This reduction gear of a small toy drive runs free on a 2 mm steel spindle, about 800 rpm and 0.03 N m at most. The spindle's knurled end, up to 2.09 mm, must slide through it at assembly; until then the gear has to stay roughly centred by itself.

Taking its seat as zero height, a ring 5.8 mm inside and 7.8 mm outside, open over 100° toward the driving pinion, the neighbours are these. A 9-tooth pinion, module 0.5, 20°, shifted +0.4, stands 11 mm away; its full teeth end at 2.0, and it drives this gear at 3.9:1. A 29-tooth wheel, same module and centres, lies from 3.65 to 5.45 and is driven at 1.93:1. The output gear's face is at 5.75, plain only within 3.8 mm of diameter, and may push down. Below the seat 3 mm are free within 5.6 mm of diameter; beyond that the driving pinion's own wheel passes through the ring's opening. The nearest wall stands 9.6 mm from the axis. Annual quantity is 2,000,000.

The two ratios call for 35 teeth in and 15 out, moulded as one piece in acetal, which runs well on steel with a little grease. The wheel is 1.8 mm wide and 18.3 mm over its tips, about 0.4 mm clear of the nearest wall. It is shifted inward by 0.2 to suit its pinion's outward shift. Between rim and pinion the web is thinned to 1.3 mm, to even out the wall.

A 2.1 mm bore passes the knurl at its largest, but with only 0.01 mm to spare: it must be moulded to limits of 0 and +0.05 mm, as a bore under 2.09 mm would be scraped. Below the wheel, a 4.8 mm hub hangs 1.5 mm into the seat's hole and keeps the gear near centre until the spindle arrives; toward the ring's opening the driving pinion stops it. The hub's end touches nothing, so the gate goes there.

On top, a 3.8 mm hub stands 0.2 mm above the pinion. It takes the output gear's push on the plain part of that face and keeps the teeth off it. The play is 0.1 mm above and below.

CAD program (FreeCAD, mm):

```python
"""First gear. z = 0 is the wheel's underside, 0.1 above the seat; FIRST_LEVEL and OUTPUT_LEVEL count from a plane 0.4 above the seat."""

import FreeCAD as App
import Part
from FreeCAD import Vector
from math import acos, asin, cos, degrees, pi, radians, sin, tan

DRAFT = 1
LEAD_IN = 0.3
JOURNAL_ROOT_R = 0.2
AXLE_D = 2
RUN_PLAY, END_FLOAT = 0.1, 0.1  # on the spindle, in diameter; at each thrust face
MODULE = 0.5
PRESSURE_ANGLE = 20
THINNING = 0.06
ROOT_R = 0.15
FIRST_WHEEL = (35, -0.2, 18.3, 16, MODULE)
FIRST_PINION = (15, 0.25, 8.7, 6.4, MODULE)
FIRST_LEVEL = -0.3
OUTPUT_LEVEL = 5.35
WHEEL_W = 1.8
FIRST_HUB_D, FIRST_HUB_L = 4.8, 1.5  # under the wheel: centres it in its stand until the spindle is in
THRUST_HUB_D, THRUST_HUB_H = 3.8, 0.2  # on the first gear; keeps its teeth off the output gear
WEB_T, RIM_T, WEB_R = 1.3, 1.35, 0.35


def slope(angle):
    return tan(radians(angle))


def polar(radius, angle):
    return Vector(radius * cos(angle), radius * sin(angle), 0)


def rims(part, radius, level):
    """The full circles of that radius on a part, at one level."""
    circles = [e for e in part.Edges if isinstance(e.Curve, Part.Circle) and len(e.Vertexes) == 1]
    return [e for e in circles if abs(e.Curve.Radius - radius) < 0.001 and abs(e.Curve.Center.z - level) < 0.001]


def root_radius(gear):
    return gear[3] / 2


def tip_radius(gear):
    return gear[2] / 2


def spur(gear):
    """The outline of an involute gear, with thinned teeth and rounded roots."""
    teeth, shift, _, _, module = gear
    pressure = radians(PRESSURE_ANGLE)
    base, root, tip = module * teeth / 2 * cos(pressure), root_radius(gear), tip_radius(gear)

    def half_angle(radius):
        roll = acos(min(1, base / radius))
        on_pitch = (pi / 2 + 2 * shift * tan(pressure) - THINNING / module) / teeth
        return on_pitch + (tan(pressure) - pressure) - (tan(roll) - roll)

    start = max(base, root + ROOT_R * 1.2)
    radii = [start + (tip - start) * (k / 5) ** 1.5 for k in range(6)]
    foot = half_angle(start)
    turn = asin(ROOT_R / (root + ROOT_R))  # the angle that a root fillet takes up

    def side(sign):
        """One side of the tooth on +x, from root to tip."""
        centre = polar(root + ROOT_R, sign * (foot + turn))
        on_root = polar(root, sign * (foot + turn))
        on_side = polar((root + ROOT_R) * cos(turn), sign * foot)
        middle = centre + (on_root + on_side - centre * 2).normalize() * ROOT_R
        points = [polar(r, sign * half_angle(r)) for r in radii]
        flank = Part.BSplineCurve()
        flank.interpolate(points)
        return [
            Part.Arc(on_root, middle, on_side).toShape(),
            Part.LineSegment(on_side, points[0]).toShape(),
            flank.toShape(),
        ]

    tip_angle = half_angle(tip)
    tip_arc = Part.Arc(polar(tip, -tip_angle), Vector(tip, 0, 0), polar(tip, tip_angle)).toShape()
    root_arc = Part.Arc(
        polar(root, foot + turn),
        polar(root, pi / teeth),
        polar(root, 2 * pi / teeth - foot - turn),
    ).toShape()
    tooth = side(-1) + [tip_arc] + side(1)[::-1] + [root_arc]

    outline = []
    for k in range(teeth):
        angle = degrees(2 * pi * k / teeth)
        outline += [e.rotated(Vector(0, 0, 0), Vector(0, 0, 1), angle) for e in tooth]
    return Part.Face(Part.Wire(outline))


def pinion_on(gear, height):
    """A pinion standing on z = 0; the upper ends of its teeth are chamfered to slide into mesh."""
    pinion = spur(gear).extrude(Vector(0, 0, height))
    top_r = tip_radius(gear) - LEAD_IN
    lead_in = Part.makeCone(top_r + height, top_r, height)
    # half a turn puts the seam of the cone between two teeth
    return pinion.common(lead_in.rotated(Vector(0, 0, 0), Vector(0, 0, 1), 180))


def hub_under(d, length):
    """A drafted hub that hangs from z = 0."""
    return Part.makeCone(d / 2 - length * slope(DRAFT), d / 2, length, Vector(0, 0, -length))


def compound_gear(wheel, pinion, height, hub_d, hub_l):
    """A wheel with its pinion on top and a hub below, not yet bored."""
    gear = spur(wheel).extrude(Vector(0, 0, WHEEL_W))
    # the web is cored between pinion and rim
    core_r = root_radius(wheel) - RIM_T
    core = Part.makeCylinder(core_r, WHEEL_W, Vector(0, 0, WEB_T))
    core = core.makeFillet(WEB_R, rims(core, core_r, WEB_T))
    gear = gear.cut(core)
    gear = gear.fuse(pinion_on(pinion, height)).removeSplitter()
    gear = gear.fuse(hub_under(hub_d, hub_l)).removeSplitter()
    return gear.makeFillet(JOURNAL_ROOT_R, rims(gear, hub_d / 2, 0))


def make_first_gear():
    height, bore_r = OUTPUT_LEVEL - END_FLOAT - FIRST_LEVEL, (AXLE_D + RUN_PLAY) / 2
    gear = compound_gear(FIRST_WHEEL, FIRST_PINION, height - THRUST_HUB_H, FIRST_HUB_D, FIRST_HUB_L)
    gear = gear.fuse(Part.makeCylinder(THRUST_HUB_D / 2, height)).removeSplitter()
    gear = gear.cut(Part.makeCylinder(bore_r, height + FIRST_HUB_L + 2, Vector(0, 0, -FIRST_HUB_L - 1)))
    return gear.makeChamfer(LEAD_IN, rims(gear, bore_r, height))


result = make_first_gear()
Part.show(result)
```
